Compressed air leaves a mobile station for a pump on a separate trolley. This part is the fixed point on the station's deck where the inner tube ends and the trolley's hose begins.

- Deck: painted steel, 5 mm thick, and it can be drilled and tapped.
- Hose and tube leave level, in opposite directions on one line. Both have G 1/4 studs, 12 mm long, with a sealing ring under a 19 mm hexagon, 21.9 mm across its corners. They may be screwed in before the part is mounted.
- Air: up to 0.7 MPa, through at least 5 mm of bore.
- The hose gets tugged when the trolley is moved.
- A loose drip pan stands on top. Its flat bottom is 86 x 70 mm, and nothing may make it rock.
- Oil mist and water drops fall on it.
- Ten a year.

Two jobs meet in one block: a bulkhead for the air and a stand for the pan. Milled 6061 suits both. At 0.7 MPa the walls carry next to nothing, and anodised aluminium stands the drips.

It is 88 mm long, so the pan's 86 mm bottom is supported over its whole length, and 50 mm wide. Its height of 24 mm puts the ports 12 mm above the deck. The fittings' corners reach 10.97 mm, which leaves 1 mm under the corners and 1 mm between them and the level of the pan. A block 22 mm high, with its ports at 11 mm, would leave 0.03 mm, less than the milling tolerance and the deck's unevenness, so a corner could touch the deck, lift the block and rock the pan. 1 mm is still no room for a spanner, so I screw the fittings in before the block goes down.

Each end has a G 1/4 port with 13 mm of full thread for the 12 mm stud. An 8 mm bore joins the two. Above and below the threads 5.4 mm of metal remains.

Two M5 screws, 32 mm apart across the bore, hold the block against a tug. Their heads sink 5.5 mm deep, so the top stays flat.

CAD program (build123d, mm):

```python
"""Air block."""

from typing import NamedTuple
from build123d import *

X = Vector(1, 0, 0)
Z = Vector(0, 0, 1)
BOTH = (-1, 1)
STANDING = (Align.CENTER, Align.CENTER, Align.MIN)
PITCH = {3: 0.5, 4: 0.7, 5: 0.8, 6: 1, 8: 1.25, 10: 1.5, 16: 2}  # ISO 261 coarse
CLEARANCE = {4: 4.5, 5: 5.5, 6: 6.6, 8: 9, 10: 11}  # ISO 273 medium
COUNTERBORE = {4: (8, 4.5), 5: (10, 5.5), 6: (11, 6.5), 8: (15, 9)}  # DIN 974
G_QUARTER = (13.16, 1.337)
G_PORT = 13


class Bore(NamedTuple):
    """A hole that enters at a point. A tapped one has its major diameter over the length of its thread."""
    at: Vector
    along: Vector
    d: float
    depth: float
    kind: str = "plain"
    thread: float = 0
    pitch: float = 0
    seat: tuple = (0, 0)
    sink: float = 0


def plain(d, depth, spots, along=-Z, kind="plain"):
    return [Bore(Vector(p), along, d, depth, kind) for p in spots]


def clear(m, depth, spots, along=-Z, sunk=False, sink=0):
    return [Bore(Vector(p), along, CLEARANCE[m], depth, seat=COUNTERBORE[m] if sunk else (0, 0), sink=sink) for p in spots]


def tapped(m, length, spots, along=-Z, blind=False):
    d, pitch = m if isinstance(m, tuple) else (m, PITCH[m])
    return [Bore(Vector(p), along, d, length + 3 * pitch * blind, "tapped", length, pitch) for p in spots]


def grid(xs, ys, zs):
    """Every point that the given coordinates make."""
    xs, ys, zs = (v if isinstance(v, (tuple, list, range)) else (v,) for v in (xs, ys, zs))
    return [(x, y, z) for x in xs for y in ys for z in zs]


def pair(middle, pitch):
    return (middle - pitch / 2, middle + pitch / 2)


def facing(at, z_dir, x_dir=None):
    return Location(Plane(origin=at, x_dir=x_dir, z_dir=z_dir))


AIR_BLOCK = (88, 50, 24)  # the height leaves 1 mm above and below the fittings' hexagons
AIR_BLOCK_SCREWS = clear(5, AIR_BLOCK[2], grid(0, pair(0, 32), AIR_BLOCK[2]), sunk=True)
AIR_BLOCK_HOLES = AIR_BLOCK_SCREWS + [h for s in BOTH for spot in [[(s * AIR_BLOCK[0] / 2, 0, AIR_BLOCK[2] / 2)]]
                                      for h in tapped(G_QUARTER, G_PORT, spot, X * -s, blind=True) + plain(8, AIR_BLOCK[0] / 2 + 1, spot, X * -s)]


def boss(at, along, d, length, mode=Mode.ADD):
    with Locations(facing(at, along)):
        Cylinder(d / 2, length, align=STANDING, mode=mode)


def outline(corners, radius=0):
    """A polygon; a corner may give its own radius as a third number."""
    turn = sum(a[0] * b[1] - a[1] * b[0] for a, b in zip(corners, [*corners[1:], corners[0]]))
    with BuildSketch() as shape:
        Polygon(*[c[:2] for c in (corners if turn > 0 else corners[::-1])], align=None)
        for corner in corners:
            if r := corner[2] if len(corner) > 2 else radius:
                fillet(shape.vertices().sort_by_distance((*corner[:2], 0))[0], r)
    return shape.sketch


def oblong(width, height, radius=0, at=(0, 0)):
    (x0, x1), (y0, y1) = pair(at[0], width), pair(at[1], height)
    return outline([(x0, y0), (x1, y0), (x1, y1), (x0, y1)], radius)


def drill(holes):
    for h in holes:
        if h.kind == "tapped":
            boss(h.at, h.along, h.d, h.thread, Mode.SUBTRACT)
        if h.depth > h.thread:
            boss(h.at, h.along, round(h.d - h.pitch, 1), h.depth, Mode.SUBTRACT)
        if h.seat[0]:
            boss(h.at, h.along, *h.seat, Mode.SUBTRACT)
        if h.sink:
            with Locations(facing(h.at, h.along)):
                Cone(h.sink / 2, h.d / 2, (h.sink - h.d) / 2, align=STANDING, mode=Mode.SUBTRACT)


sizes = AIR_BLOCK
holes = AIR_BLOCK_HOLES
radius = 6

with BuildPart() as block:
    extrude(oblong(*sizes[:2], radius), sizes[2])
    drill(holes)

result = block.part
```
